A vehicle's battery slides in from the rear in a steel box. It needs two alike supports to run on, one under each side; please design that support.

Measure from the bulkhead's rear face, along the support's centreline. The support stands on a painted steel tray, 3 mm thick, with 4.5 mm holes at 37 and 127 mm, open from below. The box's flat underside must run 10 mm above the tray. Once home, it is held by an M4 thumb screw at 155 mm, which reaches 8 mm below the box and is undone at every battery change.

Box and battery weigh 8.4 kg together. There is room from 0 to 175 mm along, 40 mm toward the vehicle's middle and 12 mm outward. Dry and dusty, with charging terminals near by. 400 a year.

Each support carries about 8.4 x 9.81/2 = 41 N and has to let painted steel slide without grease. Acetal does that, and it does not conduct.

A sawn strip of 20 x 10 mm needs no shaping: its height is the running height. It is 158 mm long, from 7 to 165 mm, so it supports the box nearly to the bulkhead and carries the thumb screw near its rear end. The pressure is tiny, 41/(20 x 128) = 0.02 MPa if a 128 mm long box rests on it.

Two M4 threads at 37 and 127 mm take screws from below, so no head stands in the box's way. The thumb screw is used often, and bare plastic thread would wear. At 155 mm I therefore drill a 5 mm hole for a metal threaded insert.

CAD program (build123d, mm):

```python
"""Battery rail. The bulkhead's rear face is at y = 91, the tray's top at z = 0."""

from build123d import *

INSERT_D = 5
RAIL_W = 20
RAIL_H = 10
RAIL_Y = (98, 256)
RAIL_HOLES = (128, 218)
THUMB_Y = 246
UP = (Align.CENTER, Align.CENTER, Align.MIN)

with BuildPart() as rail:
    with Locations((0, sum(RAIL_Y) / 2, 0)):
        Box(RAIL_W, RAIL_Y[1] - RAIL_Y[0], RAIL_H, align=UP)
    with Locations(*[(0, y) for y in RAIL_HOLES]):
        Hole(2)  # M4
    with Locations((0, THUMB_Y)):
        Hole(INSERT_D / 2)

result = rail.part
```
